A busway plug of 64 kg is steered onto its outlet from a hoist. This pin has to find the outlet's locating hole before anything else enters.

- Datum: the outer face of the plug's back, on the pin's axis.
- The back has a 9 mm hole there. Sheet and stiffening plate are 6 thick together, and the inside can be reached during assembly.
- With the plug home, the outlet's face is 8 from the datum. Its hole takes a 16 mm pin.
- The plug's insulated stab tunnels reach 71 from the datum and must enter after the pin.
- Worst load: the hoist goes slack with only the tip engaged, 64 x 9.81 = 630 N sideways.
- Indoors, handled and knocked.
- 600 a year.

Length comes from the order of entry. At 84 mm the pin leads the stab tunnels by 13 mm, and its full diameter still leads them by 8 mm.

- **Nose:** a 5 mm chamfer leaves a 6 mm tip, which finds the hole when the plug hangs up to 5 mm off line.
- **Diameter:** 16 mm, to suit the outlet's hole.
- **Fixing:** an M8 thread, 16 mm deep, in the foot. The screw comes from inside the box, so nothing wider than the pin stands on the back.
- **Strength:** the foot is weakest, as the thread hollows it. With 630 N at the tip, 630 x 84 = 52.9 N m acts on a section modulus of π(16⁴ - 8⁴) / (32 x 16) = 377 mm³, or 140 N/mm². The foot tips on its rim, 8 mm from the M8 screw's axis, so the screw has to hold 52.9 / 0.008 = 6.6 kN.
- **Making:** turned from free-cutting bar and tapped, then zinc plated.

The model, in OpenSCAD:

```openscad
// Guide pin.

$fn = 96;

GUIDE_PIN_L = 84;
GUIDE_PIN_NOSE = 5;
FOOT_THREAD = 16;
PILLAR_D = 16;
TAP_DRILL = [[4, 3.3], [6, 5], [8, 6.8], [12, 10.2], [20, 17.5]];
eps = 0.01;

// Room of a tapped hole, with the drill's run-on under it.
module blind_thread(d, depth) {
    translate([0, 0, -eps]) {
        cylinder(d = d, h = depth + eps);
        cylinder(d = lookup(d, TAP_DRILL), h = depth + d / 2 + eps);
    }
}

module pin() {
    difference() {
        rotate_extrude()
            polygon([
                [0, 0],
                [PILLAR_D / 2, 0],
                [PILLAR_D / 2, GUIDE_PIN_L - GUIDE_PIN_NOSE],
                [PILLAR_D / 2 - GUIDE_PIN_NOSE, GUIDE_PIN_L],
                [0, GUIDE_PIN_L]
            ]);
        blind_thread(8, FOOT_THREAD);
    }
}

pin();
```
